The foot of an exoskeleton hangs on a steel post that is also a load cell: a strain gauge on it reads how far it bends. The gauge needs a cover that doesn't spoil the reading.

- The post stands on a round seat, 32 mm across at the top, with a 0.8 mm fillet at its root. Heights are from that seat.
- It is 24.96 mm thick, with a 23 mm neck from about 9 to 63 mm.
- The gauge is on the rear of the neck, 12 mm long, 0.3 mm thick, centred at 46 mm. A 3 mm lead is soldered to it after the cover is on, and must be sealed there.
- An aluminium block closes the top at 72 mm.
- No load may pass through the cover, though the post bends under 169 N m.
- Shoes and crutches knock it. 120 a year.

A cover that touched at both ends would carry part of the load and falsify the signal. So this one is a loose tube: 71.7 mm long, 0.3 mm short of the block, with a 25.2 mm bore that leaves 0.24 mm of play on the post. Soft silicone can hold it without stiffening anything.

Aluminium tube, turned to 28 mm outside, leaves a 1.4 mm wall, which stands up to knocks and stays inside the seat's edge. The bore's lower end has a 0.8 mm chamfer to clear the fillet at the post's root; without it the sleeve would ride up and close the gap at the top.

A 6 mm window at 46 mm faces the gauge. It is wide enough to solder the 3 mm lead through, and holds the potting afterwards. A shallow groove runs round the outside, 14 mm up. The sleeve is tumbled.

The model, in build123d:

```python
"""Cell sleeve. Covers the gauge. The lead is soldered on through the window at the rear, and potted there."""

import math
from build123d import *

def polar(r, angle, centre=(0, 0)):
    return centre[0] + r * math.cos(math.radians(angle)), centre[1] + r * math.sin(math.radians(angle))


CELL_D = 28
CELL_LENGTH = 72
SEAT_H = 10
STEM_D = 25
STEM_ROOT = 0.8
GAUGE_Z = 56
GAUGE_WINDOW = 6
SLEEVE_GROOVE = (27, 14, 16.65)
SLEEVE_BORE, SLEEVE_LENGTH = STEM_D + 0.2, CELL_LENGTH - 0.3  # the sleeve carries no load


def tangents(wheels):
    """Start, end and heading of each straight run from wheel to wheel."""
    runs = []
    for a, b in zip(wheels, wheels[1:]):
        heading = math.degrees(math.atan2(b[1] - a[1], b[0] - a[0]) - math.asin(max(-1, min(1, (b[2] - a[2]) / math.dist(a[:2], b[:2])))))
        runs.append((polar(a[2], heading - 90, a), polar(b[2], heading - 90, b), heading))
    return runs


def wrap(before, after, r):
    return (after - before) % 360 if r > 0 else -((before - after) % 360)


def track(wheels, closed=True, inset=0):
    """Lines and arcs along the wheels, moved left by inset."""
    wheels = [(x, y, r - inset) for x, y, r in wheels]
    runs, edges = tangents(wheels + wheels[:1] * closed), []
    for k, (start, end, heading) in enumerate(runs):
        r = wheels[k][2]
        if abs(r) > 1e-6 and (k or closed):
            _, last, before = runs[k - 1]
            edges.append(Edge.make_three_point_arc(last, polar(r, before - 90 + wrap(before, heading, r) / 2, wheels[k]), start))
        if math.dist(start, end) > 1e-5:
            edges.append(Edge.make_line(start, end))
    return edges


def rounds(corners):
    """The wheels that round the corners (x, y, radius) of a polygon."""
    wheels = []
    for k, (x, y, *radius) in enumerate(corners):
        before, after = corners[k - 1], corners[(k + 1) % len(corners)]
        heading = math.degrees(math.atan2(y - before[1], x - before[0]))
        turn = (math.degrees(math.atan2(after[1] - y, after[0] - x)) - heading + 180) % 360 - 180
        r = math.copysign(radius[0] if radius else 0, turn)
        wheel = (*polar(r / math.cos(math.radians(turn / 2)), heading + 90 + turn / 2, (x, y)), r)
        if all(math.dist(wheel, other) > 1e-6 for other in wheels):
            wheels.append(wheel)
    return wheels


def around(wheels, inset=0):
    return Face(Wire(track(wheels, True, inset)))


def outline(corners, inset=0):
    return around(rounds(corners), inset)


def discs(points, d):
    return [Face(Wire.make_circle(d / 2, Plane((*point, 0)))) for point in points]


def disc(d, centre=(0, 0)):
    return discs([centre], d)[0]


def pad(sketch, start, end, plane=Plane.XY, mode=Mode.ADD):
    faces = sketch if isinstance(sketch, list) else [sketch]
    return extrude([plane.offset(start) * face for face in faces], amount=end - start, dir=plane.z_dir, mode=mode)


def cut(sketch, start, end, plane=Plane.XY):
    pad(sketch, start, end, plane, Mode.SUBTRACT)


def spin(profile, plane=Plane.XY, mode=Mode.ADD):
    """Revolves corners (r, level, radius) about the plane's normal."""
    revolve(plane * (Plane.XZ * outline(profile)), Axis(plane.origin, plane.z_dir), mode=mode)


ALONG_Y = Plane.XZ
SLEEVE_INSIDE = [(SLEEVE_BORE / 2 + STEM_ROOT, 0), (SLEEVE_BORE / 2, STEM_ROOT), (SLEEVE_BORE / 2, SLEEVE_LENGTH)]

floor, low, high = SLEEVE_GROOVE
with BuildPart() as sleeve:
    spin([(CELL_D / 2, 0), (CELL_D / 2, SLEEVE_LENGTH), *SLEEVE_INSIDE[::-1]])
    cut(disc(CELL_D + 1) - disc(floor), low, high)
    cut(disc(GAUGE_WINDOW, (0, GAUGE_Z - SEAT_H)), 0, -CELL_D, ALONG_Y)

result = sleeve.part
```
